One of two front wheels of a robotic mower, free-running with its axle 44 mm above the lawn. An 8 mm steel rod carries it from one side only and ends 21 mm beyond the wheel's mid-plane. On the rod's side of that plane, a washer 15.5 mm across is fixed on the rod from 4.15 to 5.45 mm. A separate disc 79.4 mm across closes that side; its hub runs on the rod and ends 5.6 mm from the plane, and its three bosses end 11 mm from the plane on a 21 mm radius, for 2.9 mm thread-forming screws that enter 7.5 mm. Above the tread, the carrier stays 53 mm from the axle. The wheel takes 40 N down and 25 N sideways at about 70 rpm, in wet clippings. The yearly quantity is 60,000.

A wheel 88 mm across and 42 mm wide rolls over soft turf without cutting in. Solid, it would be heavy and slow to cool, so it is a hollow PP drum, open on the rod's side for the mould's core and closed there by the disc.

The tread is crowned by 1.6 mm, so the wheel turns on the spot without its edges scrubbing. Its wall goes from about 4 mm at the crown to 2.5 mm at the shoulders.

The hub is a long blind bore, 8.2 to 8.7 mm across, which runs straight on the rod. It ends 4 mm from the mid-plane, 0.15 mm short of the fixed washer, so the washer keeps the wheel from moving inward. The disc's hub ends 0.15 mm behind the same washer and keeps the wheel from sliding off outward. The closed outer side keeps clippings out of the bearing.

Three columns rise to meet the disc's bosses and take the screws. The outer face is a 2.2 mm skin, stiffened by three hollows with spokes between them.

CAD program (FreeCAD, mm):

```python
"""Caster wheel. z runs along the axle from the mid-plane to the closed outer side; the rod comes in from below."""

import math
import FreeCAD as App
import Part
from FreeCAD import Vector

CASTER_R = 44
PILOT = {2.2: 1.7, 2.9: 2.3, 3.5: 2.8, 4.2: 3.3}  # holes for thread-forming screws
ROD_D = 8
CASTER_W, CASTER_COVER_R, CASTER_SCREW_R = 42, 39.7, 21
AXLE = Vector(0, 0, 1)


def tan(degrees):
    return math.tan(math.radians(degrees))


def polar(r, degrees):
    return r * math.cos(math.radians(degrees)), r * math.sin(math.radians(degrees))


def contour(points):
    """The closed face through the points."""
    return Part.Face(Part.makePolygon(points + points[:1]))


def tangent_arc(start, end, tangent):
    """The arc from start to end that leaves start along the tangent."""
    chord = end - start
    along = Vector(chord).normalize()
    toward = (Vector(tangent).normalize() + along).normalize()
    middle = start + toward * (chord.Length / (2 * toward.dot(along)))
    return Part.Arc(start, middle, end).toShape()


def peg(x, y, z0, z1, d, draft):
    """A boss or a core pin of diameter d at z0, narrowing toward z1."""
    height = abs(z1 - z0)
    return Part.makeCone(d / 2, d / 2 - tan(draft) * height, height, Vector(x, y, z0), Vector(0, 0, math.copysign(1, z1 - z0)))


def pilot(x, y, z0, z1, screw):
    """The cored hole of a thread-forming screw, from its mouth at z0."""
    return peg(x, y, z0, z1, PILOT[screw] + tan(0.55) * abs(z1 - z0), 0.55)


def lathed(profile):
    """A profile (r, z) revolved about z."""
    return contour([Vector(r, 0, z) for r, z in profile]).revolve(Vector(0, 0, 0), AXLE, 360)


def turned(shape, count, first=0):
    """Copies of the shape at even steps about z."""
    return [shape.rotated(Vector(0, 0, 0), AXLE, first + 360 * k / count) for k in range(count)]


def caster_face(z, wall=0):
    """The three hollows between the spokes of a caster's side, which lies at z and looks up."""
    hollow = lathed([(16 - wall, z + 1), (18 - wall, z - 3.5 - wall), (30 + wall, z - 3.5 - wall), (33.5 + wall, z + 1)])
    hollow = hollow.rotated(Vector(0, 0, 0), AXLE, 180)  # the seam falls within a spoke
    spoke = contour([Vector(0, -3 + wall / 2, z + 2 - wall), Vector(0, 3 - wall / 2, z + 2 - wall),
                     Vector(0, 8 - wall / 2, z - 5 - wall), Vector(0, -8 + wall / 2, z - 5 - wall)]).extrude(Vector(40, 0, 0))
    return hollow.cut(turned(spoke, 3, 60))


def caster_side(z, r):
    """A side of the wheel as a 2.2 mm skin, with its hub."""
    skin = lathed([(0, z - 7), (r, z - 7), (r, z - 0.6), (CASTER_R - 6, z), (15, z), (14.5, z + 4), (10, z + 6.5),
                   (0, z + 6.5)]).cut(caster_face(z))
    return skin.cut(lathed([(0, z - 9), (r + 1, z - 9), (r + 1, z - 2.2), (12.6, z - 2.2), (12.3, z + 2.6), (9.3, z + 4.3),
                            (0, z + 4.3)]).cut(caster_face(z, 2.2)))


half, bore = CASTER_W / 2, CASTER_COVER_R + 0.3
spots = [polar(CASTER_SCREW_R, a) for a in (0, 120, 240)]

low, high = Vector(CASTER_R - 1.6, 0, 3.5 - half), Vector(CASTER_R - 1.6, 0, half - 3.5)
lip, foot = Vector(bore - 0.6, 0, half - 0.6), Vector(bore + 0.8, 0, 1 - half)
tread = Part.Wire([
    Part.Arc(low, Vector(CASTER_R, 0, 0), high).toShape(),
    tangent_arc(high, lip, Vector(-0.18, 0, 1)),
    *Part.makePolygon([lip, Vector(bore - 1.6, 0, half - 2.2), Vector(bore - 0.4, 0, half - 3.6),
                       Vector(bore, 0, 1 - half), foot]).Edges,
    tangent_arc(low, foot, Vector(-0.18, 0, -1)),
])
wheel = Part.Face(tread).revolve(Vector(0, 0, 0), AXLE, 360)
wheel = wheel.fuse(caster_side(half, bore - 0.6)).removeSplitter()
wheel = wheel.fuse([peg(0, 0, half + 5, -4, 13.4, 0.6),
                    *[peg(x, y, half - 4.5, 10 - half, 6.4, 0.55) for x, y in spots]]).removeSplitter()
wheel = wheel.cut([*[peg(x, y, half, 1, 3.2, 0.55) for x, y in spots],
                   peg(0, 0, -5, half + 4, ROD_D + 0.7, 0.5),
                   *[pilot(x, y, 9 - half, 19 - half, 2.9) for x, y in spots]])

result = wheel.removeSplitter()
Part.show(result)
```
